Closes a pool robot's motor housing and carries its pump. Datum: pump axis at the joint; X forward, Y left, Z up, in mm.

- Housing outline corners with radii: (84,−122,R10), (92,0,R400), (82,92,R40), (−8,92,R45), (−44,0,R90), (−12,−122,R26), with a 9 mm flange, seal cord and six edge clips. Six 3.5 mm screws: (93.5,−108), (99,−25), (79.5,87.5), (−8,91), (−50,0), (−13,−123).
- Seal carrier: Ø52.4 spigot, Ø65 flange with its underside at Z 4 and a notch 5.4 mm wide at the rear, O-ring 57 × 2. The Ø57 pump motor hangs from it.
- Pump shroud: four screws at (±33,±33), Z 24.
- Stepper: (46.4,15.1), face at Z −8, pilot Ø7.2 × 2.5, ear holes at (41.4,30.3) and (51.3,−0.2), 4 mm shaft upward with O-ring 4 × 2.
- Board: holes at (34±27,56±22), Z −22.
- Cable socket: Ø16 at (46,54). Cable fork: (69,51) and (69,85), Z 16.
- Keep clear: drive motor, Ø42, along Y at X 49.4, Z −32.4, from Y −12 rightward.
- 49 kPa from above; the pump must stay upright.
- 60,000 a year.

About 245 cm² at 49 kPa puts 1.2 kN on this lid, and any tilt moves the pump. It is moulded in glass-filled polypropylene so that plate, ribs and every mounting post are one piece.

The plate is 3 mm thick. Two beams, 18 mm deep and 2.4 mm thick, run under it on either side of the pump motor, with a 17 mm tie between them ahead of it. Fillets of 0.8 mm ease their roots. The right beam is notched over the drive motor. On top, six ribs stand 12 mm high where the posts leave room. The sag at full depth is to be tested.

The carrier's O-ring lies in a groove 1.3 mm deep, with 0.2 mm left free under the flange, a 25 % squeeze. The stepper's pilot closes the small gland of its shaft seal. A lip below the plate, 1 mm clear of the wall, guides the lid into the housing; the six screws centre it. At the rim a bead 0.8 mm high keeps the clips from sliding off.

The model, in CadQuery:

```python
"""Motor lid. Carries the seal carrier, the stepper, the board, the cable's socket, and posts for shroud and clamp. A bead holds the clips.

The program keeps the robot's origin: the brief's datum lies at X -84, Y 0, Z 124.
"""

import math
import cadquery as cq

THIN = 2.0
DRAFT = 0.7
FAR = 600  # reaches past every piece
SCREW = 3.5
SMALL_SCREW = 2.9
PILOT, BOSS, CLEAR = 0.78, 2.2, 1.12  # pilot hole, boss and clearance hole, in screw diameters
TRACK_PITCH = 10.67
FRONT_TEETH = 40
TRACK_BAND = 4
TREAD_HEIGHT = 2.7
TRACK_STRETCH = 1  # of the robot's track, whose sizes help to place the drive motor
TRACK_BACK = TRACK_BAND - TRACK_STRETCH
FRONT_R = FRONT_TEETH * TRACK_PITCH / math.tau - TRACK_BAND / 2
FRONT_Z = FRONT_R + TRACK_BACK + TREAD_HEIGHT
MODULE = 2.5
RING_TEETH = 43
PINION_TEETH = 11
GEAR_CENTRES = MODULE * (RING_TEETH - PINION_TEETH) / 2
PINION_ANGLE = 150
PINION_X, PINION_Z = GEAR_CENTRES * math.cos(math.radians(PINION_ANGLE)), FRONT_Z + GEAR_CENTRES * math.sin(math.radians(PINION_ANGLE))
GROMMET = (-15, 68)
UNIT_PLAN = [(0, -122, 10), (8, 0, 400), (-2, 92, 40), (-92, 92, 45), (-128, 0, 90), (-96, -122, 26)]
UNIT_END = -122
UNIT_TOP = 124
UNIT_FLANGE = 9
UNIT_WALL = 3
UNIT_SCREWS = [(9.5, -108), (15, -25), (-4.5, 87.5), (-92, 91), (-134, 0), (-97, -123)]  # these press the O-ring, with a clip between each two
UNIT_RIBS, UNIT_RIB_HEIGHT = [(-84, -6, -120), (-101, 0, -92), (-109, 2, -62), (-51, 5, -33), (-28, 5, 22), (-102, -50, 66)], 12
UNIT_BEAMS, BEAM_TIE_X = [(-114, 1, -33), (-108, -1, 37)], -53
BEAM_DEPTH, BEAM_TAPER, BEAM_THICK, BEAM_FILLET = 18, 14, 2.4, 0.8
GEARBOX_D = 42
PUMP_X = -84
SHROUD_Z = 148
SHROUD_POSTS = 33
LID_TOP = UNIT_TOP + UNIT_WALL
CARRIER_D, CARRIER_FLANGE, CARRIER_SEAT, CARRIER_RING = 52.4, 65, LID_TOP + 1, 57  # spigot, flange, the z under it, and its O-ring's bore
STEER_MODULE = 1.25
STEER_TEETH = 16
DRUM_TEETH = 62
STEER_ANGLE = 18
STEER_CENTRES = STEER_MODULE * (STEER_TEETH + DRUM_TEETH) / 2
STEER = (PUMP_X + STEER_CENTRES * math.cos(math.radians(STEER_ANGLE)), STEER_CENTRES * math.sin(math.radians(STEER_ANGLE)))
STEPPER_EARS = 32
STEPPER_PILOT = (7.2, 2.5)
STEPPER_Z = 116
STEER_SHAFT = 4
SOCKET = (-38, 54)
SOCKET_D = 16
CLAMP_FOOT = 140
CLAMP_SPAN = 34
BOARD_AT = (-50, 56, 102)
BOARD_HOLES = (27, 22)


def slope(degrees):
    return math.tan(math.radians(degrees))


def polar(radius, degrees):
    return radius * math.cos(math.radians(degrees)), radius * math.sin(math.radians(degrees))


def outline(plane, corners, grow=0.0):
    """A closed wire through corners (x, y) or (x, y, radius), moved outward by grow."""
    points = [cq.Vector(c[0], c[1], 0) for c in corners]
    turns = []
    for k, corner in enumerate(corners):
        come = (points[k] - points[k - 1]).normalized()
        go = (points[(k + 1) % len(points)] - points[k]).normalized()
        tip = points[k] + cq.Vector(come.y + go.y, -come.x - go.x, 0) * (grow / (1 + come.dot(go)))
        if len(corner) < 3:
            turns.append([tip])
            continue
        radius = corner[2] + grow
        half = math.acos(come.dot(go)) / 2
        leg = radius * math.tan(half)
        turns.append([tip - come * leg, tip + (go - come).normalized() * (radius * (1 / math.cos(half) - 1)), tip + go * leg])
    wire = plane.moveTo(turns[-1][-1].x, turns[-1][-1].y)
    for turn in turns:
        wire = wire.lineTo(turn[0].x, turn[0].y)
        if len(turn) == 3:
            wire = wire.threePointArc((turn[1].x, turn[1].y), (turn[2].x, turn[2].y))
    return wire.close()


def plan(z, grow):
    return outline(cq.Workplane("XY", origin=(0, 0, z)), UNIT_PLAN, grow)


def turned(profile, points):
    """A profile of (radius, z) revolved about an upright axis through each point."""
    body = cq.Workplane("XZ").polyline(profile).close().revolve(360, (0, 0, 0), (0, 1, 0)).val()
    return cq.Workplane("XY").pushPoints(points).eachpoint(lambda loc: body.moved(loc))


def peg(points, d, z0, z1, draft=DRAFT):
    """A round post, or the pin that cores a hole: d across at z0 and narrowing toward z1."""
    return turned([(0, z0), (d / 2, z0), (d / 2 - abs(z1 - z0) * slope(draft), z1), (0, z1)], points)


def screw_boss(points, screw, face, root):
    """A boss that widens from its face to its root."""
    return peg(points, BOSS * screw, face, root, -DRAFT)


def pilot(points, screw, face, floor):
    """The cored hole in which a screw forms its thread, with a lead-in."""
    r, way = PILOT * screw / 2, math.copysign(1, floor - face)
    return turned([(0, face), (r + 0.5, face), (r, face + way * 0.5), (r - abs(floor - face) * slope(0.5), floor), (0, floor)], points)


def beam_section(at, depth):
    """A rib under the motor lid, with its draft and the fillets at its root."""
    root = BEAM_THICK / 2
    half = [(root + 1, UNIT_TOP + 1), (root + 1, UNIT_TOP), (root, UNIT_TOP, BEAM_FILLET), (root - depth * slope(DRAFT), UNIT_TOP - depth)]
    return [(at + way * c[0], *c[1:]) for way in (1, -1) for c in half[::way]]


def unit_beam(x0, x1, y):
    """A rib across the underside of the motor lid. Its ends taper to the lip."""
    foot = UNIT_TOP - BEAM_DEPTH
    profile = [(x0, UNIT_TOP + 1), (x0, UNIT_TOP - 2), (x0 + BEAM_TAPER, foot, 8), (x1 - BEAM_TAPER, foot, 8), (x1, UNIT_TOP - 2), (x1, UNIT_TOP + 1)]
    section = outline(cq.Workplane("YZ"), beam_section(y, BEAM_DEPTH)).extrude(FAR, both=True)
    return outline(cq.Workplane("XZ"), profile).extrude(FAR, both=True).intersect(section)


clamp_holes = [(GROMMET[0], GROMMET[1] + way * CLAMP_SPAN / 2) for way in (-1, 1)]
stepper_holes = [(STEER[0] + x, STEER[1] + y) for x, y in (polar(STEPPER_EARS / 2, STEER_ANGLE + way * 90) for way in (-1, 1))]
board_posts = [(BOARD_AT[0] + i * BOARD_HOLES[0], BOARD_AT[1] + j * BOARD_HOLES[1]) for i in (-1, 1) for j in (-1, 1)]
shroud_posts = [(PUMP_X + i * SHROUD_POSTS, j * SHROUD_POSTS) for i in (-1, 1) for j in (-1, 1)]

pilot_d, pilot_height = STEPPER_PILOT
gland, ring = pilot_d / 2 + 0.05, CARRIER_RING / 2

# Plate with its bead, and the lip below
lid = plan(UNIT_TOP, UNIT_FLANGE).extrude(UNIT_WALL + 0.8).cut(plan(LID_TOP, UNIT_FLANGE - 2.5).extrude(1))
lip = cq.Solid.makeLoft([plan(UNIT_TOP + 1, -UNIT_WALL - 1).val(), plan(UNIT_TOP - 3, -UNIT_WALL - 1 - 4 * slope(3)).val()], True)
lid = lid.union(cq.Workplane(obj=lip).cut(plan(UNIT_TOP - 4, -UNIT_WALL - 3).extrude(4)))

# A lug on the lid, in a notch of the seal carrier's flange
carrier_key = cq.Workplane("XY", origin=(PUMP_X - CARRIER_FLANGE / 2 - 0.5, 0, LID_TOP - 1)).rect(3, 5).extrude(CARRIER_SEAT + THIN - LID_TOP + 1)
lid = (
    lid.union(peg([(PUMP_X, 0)], CARRIER_FLANGE + 2, LID_TOP - 1, CARRIER_SEAT - 0.2, 0))
    .union(carrier_key)
    .union(screw_boss(shroud_posts, SCREW, SHROUD_Z, LID_TOP - 1))
    .union(screw_boss(clamp_holes, SCREW, CLAMP_FOOT, LID_TOP - 1))
    .union(screw_boss(board_posts, SMALL_SCREW, BOARD_AT[2], UNIT_TOP + 1))
    .union(screw_boss(stepper_holes, SMALL_SCREW, STEPPER_Z, UNIT_TOP + 1))
    .union(peg([STEER], pilot_d + 5, STEPPER_Z, UNIT_TOP + 1, -DRAFT))
)

saddle = cq.Workplane("XZ").center(PINION_X, PINION_Z).circle((GEARBOX_D + 3) / 2).extrude(-UNIT_END)  # clears the drive motor
for beam in UNIT_BEAMS:
    lid = lid.union(unit_beam(*beam).cut(saddle))
tie_start, tie_end = [y for x0, x1, y in UNIT_BEAMS]
lid = lid.union(outline(cq.Workplane("XZ", origin=(0, tie_end, 0)), beam_section(BEAM_TIE_X, BEAM_DEPTH - 1)).extrude(tie_end - tie_start))
lid = lid.cut(pilot(board_posts, SMALL_SCREW, BOARD_AT[2], UNIT_TOP - 1)).cut(pilot(stepper_holes, SMALL_SCREW, STEPPER_Z, UNIT_TOP + 0.8))

rib_height = UNIT_RIB_HEIGHT + 1
lean = 2 * rib_height * slope(DRAFT)
for x0, x1, y in UNIT_RIBS:
    lid = lid.union(
        cq.Workplane("XY", origin=((x0 + x1) / 2, y, LID_TOP - 1))
        .rect(x1 - x0, 2.2)
        .workplane(offset=rib_height)
        .rect(x1 - x0 - lean, 2.2 - lean)
        .loft(ruled=True)
    )
lid = (
    lid.union(peg(UNIT_SCREWS, 9, UNIT_TOP, LID_TOP + 0.8, 0))
    .cut(pilot(clamp_holes, SCREW, CLAMP_FOOT, LID_TOP + 1))
    .cut(pilot(shroud_posts, SCREW, SHROUD_Z, LID_TOP + 1))
    .cut(peg(UNIT_SCREWS, round(CLEAR * SCREW, 1), UNIT_TOP, LID_TOP + 1, 0))
    .cut(peg([SOCKET], SOCKET_D + 0.2, UNIT_TOP - 1, LID_TOP + 1, 0))
)

# The carrier's hole and the groove for its O-ring; the gland for the steering shaft's O-ring, which the stepper's pilot shuts
groove = [(ring - 0.3, CARRIER_SEAT), (ring - 0.3, CARRIER_SEAT - 1.5), (ring + 2.3, CARRIER_SEAT - 1.5), (ring + 2.3, CARRIER_SEAT)]
lid = lid.cut(peg([(PUMP_X, 0)], CARRIER_D + 0.2, UNIT_TOP, CARRIER_SEAT, -2)).cut(turned(groove, [(PUMP_X, 0)]))
shoulder = STEPPER_Z + pilot_height + 2.7
shaft_hole = [(0, STEPPER_Z), (gland + 0.55, STEPPER_Z), (gland, STEPPER_Z + 1.5), (gland, shoulder), (STEER_SHAFT / 2 + 0.15, shoulder),
              (STEER_SHAFT / 2 + 0.15, LID_TOP), (0, LID_TOP)]
lid = lid.cut(turned(shaft_hole, [STEER]))

result = lid
```
